Cooling air enters a centrifuge's chamber through a hole in its floor, round the motor's neck. Spilled blood or urine must not go down the same way.

Datum: the neck's top face, on the rotor's axis.
- The neck is 40 mm in diameter and 8 mm long, above a 44 mm shoulder. It doesn't rotate.
- The floor's hole is 58 mm across. Its sill is flat to radius 33, 7 mm below the datum, then falls at 45° to the floor, 14 mm below.
- The motor settles 1 mm on soft mounts and may sway 2 mm sideways; nothing may rub.
- The rotor turns 2 mm above the datum, and buckets hang outside radius 45.
- Air needs at least 500 mm² all the way.
- The part is wiped with 70% ethanol and must pull off by hand.

Yearly need: 3,000.

Air must pass and liquid must not, so the part is an umbrella over the sill and doesn't seal against it. It is moulded in EPDM, which withstands ethanol and grips without fasteners: the 38 mm bore stretches 5% over the 40 mm neck.

The hood is 82 mm across, so drips fall outside the sill's foot at radius 40 and still 4 mm short of the buckets. Its top falls 1 mm towards the edge to shed liquid. The rim hangs 8 mm down, just below the sill's top, so no splash flying level gets in.

Between hood and sill the gap is about 4.6 mm at the hole's edge: 2π × 29 × 4.6 gives some 830 mm². Once the motor has settled by 1 mm, about 650 remain. Rim and sloping sill are then still about 3 mm apart, enough for the sway. The hood is 2 mm thick and the sleeve 3, all open downwards so that it strips off a plain core.

CAD program (build123d, mm):

```python
"""Boot. A hood on the motor's neck: it sheds spills outside the bowl's sill, and lets the motor sway.

The origin lies on the rotor's axis, 108 below the datum: the neck's top face is at z = 108.
"""

from build123d import *

BOOT_R, BOOT_H, BOOT_T = 41, 8, 2  # the rotor draws 9 L/s in between sill and boot
NECK_D = 40
NECK_TOP = 108


def outline(points, radii=None):
    """A closed polygon; radii: {corner's number: radius}."""
    with BuildSketch(mode=Mode.PRIVATE) as shape:
        with BuildLine():
            Polyline(points, close=True)
        make_face()
        for k, r in (radii or {}).items():
            fillet(shape.vertices().sort_by_distance((*points[k], 0))[0], r)
    face = shape.face()
    return face if face.normal_at().Z > 0 else -face


neck, t, low = 0.95 * NECK_D / 2, BOOT_T, NECK_TOP - BOOT_H
with BuildPart() as boot:
    with BuildSketch(Plane.XZ):
        add(outline([(neck, NECK_TOP), (BOOT_R - 0.1, NECK_TOP - 1), (BOOT_R, low), (BOOT_R - t + 0.2, low), (BOOT_R - t, NECK_TOP - 1 - t), (neck + 3, NECK_TOP - t), (neck + 2.8, low), (neck, low)],
                    {1: 2 * t, 4: t, 5: 1}))
    revolve(axis=Axis.Z)

result = boot.part
```
